Where two 20 mm steel tubes of a robot's edging frame meet at 90°, a small piece inside the corner holds the corner of a 3 mm sheet cover with two M6 screws. One screw lies 14 mm from the first tube's surface and 39 mm from the second; the other lies the opposite way round. The sheet's back face is level with the tubes' axes, the screws go in from outside with 7 mm of shank behind the sheet, and nobody can hold a nut there. It carries only the cover, shaken on rough tracks; the frame is painted after welding, and 320 pieces a year are needed.

The piece joins a steel frame, so it is weldable S235. With no access for nuts, the screws need threads in the piece itself. At 6 mm thick it gives M6 six turns, and the 7 mm shank just passes through.

Its outline follows the two screws. It is 51 mm along each tube, which leaves 12 mm from a screw's centre to the outer edge. The far corner between the screws is cut off, since nothing is fastened there.

The inner corner is cut off too, from 14 mm along one tube to 14 mm along the other. That keeps the piece clear of the weld where the tubes meet. Two straight edges remain, 37 mm each, and welding both of them braces the corner.

The shape is symmetrical about the corner's diagonal, so it can be turned over and still fits. It is laser-cut, then drilled and tapped in a jig. The threads are masked when the frame is coated.

The model, in OpenSCAD:

```openscad
// Corner tab.

$fn = 96;

TAB_T = 6;
TAB_EDGE = 12;
CORNER_SCREWS = [[14, 39], [39, 14]];  // from the two tubes
SCREW_D = 6;
eps = 0.01;

// Plain holes down from points on a face that looks up.
module drill(points, d, depth) {
    for (p = points)
        translate([p[0], p[1], p[2] - depth - eps])
            cylinder(d = d, h = depth + 2 * eps);
}

module corner_tab() {
    near = CORNER_SCREWS[0][0];
    far = CORNER_SCREWS[0][1];

    difference() {
        linear_extrude(TAB_T)
            polygon([
                [near, 0],
                [far + TAB_EDGE, 0],
                [far + TAB_EDGE, near + 5],
                [near + 5, far + TAB_EDGE],
                [0, far + TAB_EDGE],
                [0, near]
            ]);
        drill([for (p = CORNER_SCREWS) [p[0], p[1], TAB_T]], SCREW_D, TAB_T);
    }
}

corner_tab();
```
